- Holds one upright guide post of a lift, square to the plate it stands on.
- Datum: the top face of a 19 mm aluminium plate. The plate has a 25 mm bore on the post's axis. A 6 mm pin stands 7 mm proud of it, 26 mm from that axis.
- Post: 25 mm diameter, with a spigot of 22.04 mm diameter and 36 mm length below its shoulder. It is pressed in and never removed.
- A sliding bush on the post comes down to 54 mm above the datum.
- A gear's rim turns 36 mm from the post's axis, between 35 and 55 mm above the datum.
- Load: 460 N sideways on the post, 160 mm above the datum, when the laden vehicle brakes.
- The foot is screwed down from above on the bench.
- 400 a year.

Squareness comes from turning: pilot, flange face and bore share one axis, and the bore is ground for the post. A 24.96 mm pilot, 4 mm deep, centres the foot in the plate.

The body is 45 mm high, which leaves 9 mm under the bush at its lowest. At 38 mm diameter it stays 17 mm from the gear. The bore is 22 mm wide and 38 mm deep, 2 mm deeper than the spigot, so the post's shoulder seats first. A 14 mm hole below lets the air out during pressing.

Just above the flange the moment is 460 N × 152 mm = 70 N·m. The 38 / 22 mm ring there has 4,780 mm³, so it sees 15 MPa. C45 keeps the press fit firm.

The flange is 66 mm wide and 8 mm thick. Four M6 screws on a 52 mm circle leave their heads 2 mm from the body. A 6.1 mm hole drops over the pin.

The part in CadQuery (millimetres):

```python
"""Guide foot."""

import cadquery as cq

PILOT_H, PILOT_PLAY, LEAD_IN = 4, 0.04, 0.6
FLANGE_T = 8
CLOCKING_HOLE = 6.1
GUIDE_SPIGOT = 22
GUIDE_SPIGOT_L = 36
FOOT_D, FOOT_BODY, FOOT_H, FOOT_PILOT, FOOT_PCD, FOOT_VENT = 66, 38, 45, 25, 52, 14
CLEAR = {3: 3.4, 4: 4.5, 5: 5.5, 6: 6.6, 8: 9, 10: 11}

FOOT_DOWEL = (0, FOOT_PCD / 2)

bore, floor = GUIDE_SPIGOT, FOOT_H - GUIDE_SPIGOT_L - 2
flange_top = cq.Workplane("XY", origin=(0, 0, FLANGE_T))

foot = (
    cq.Workplane("XY")
    .circle(FOOT_D / 2)
    .extrude(FLANGE_T)
    .faces(">Z")
    .workplane()
    .circle(FOOT_BODY / 2)
    .extrude(FOOT_H - FLANGE_T)
    .faces("<Z")
    .workplane()
    .circle((FOOT_PILOT - PILOT_PLAY) / 2)
    .extrude(PILOT_H)
    .faces(">Z")
    .workplane()
    .hole(bore, FOOT_H - floor)
    .faces(">Z")
    .workplane()
    .hole(FOOT_VENT)
)
foot = foot.faces(">Z").edges().chamfer(LEAD_IN)
foot = foot.faces("<Z").edges(cq.selectors.RadiusNthSelector(-1)).chamfer(LEAD_IN)
foot = (
    foot.copyWorkplane(flange_top)
    .polarArray(FOOT_PCD / 2, 45, 360, 4)
    .hole(CLEAR[6])
    .copyWorkplane(flange_top)
    .pushPoints([FOOT_DOWEL])
    .hole(CLOCKING_HOLE)
)

result = foot
```
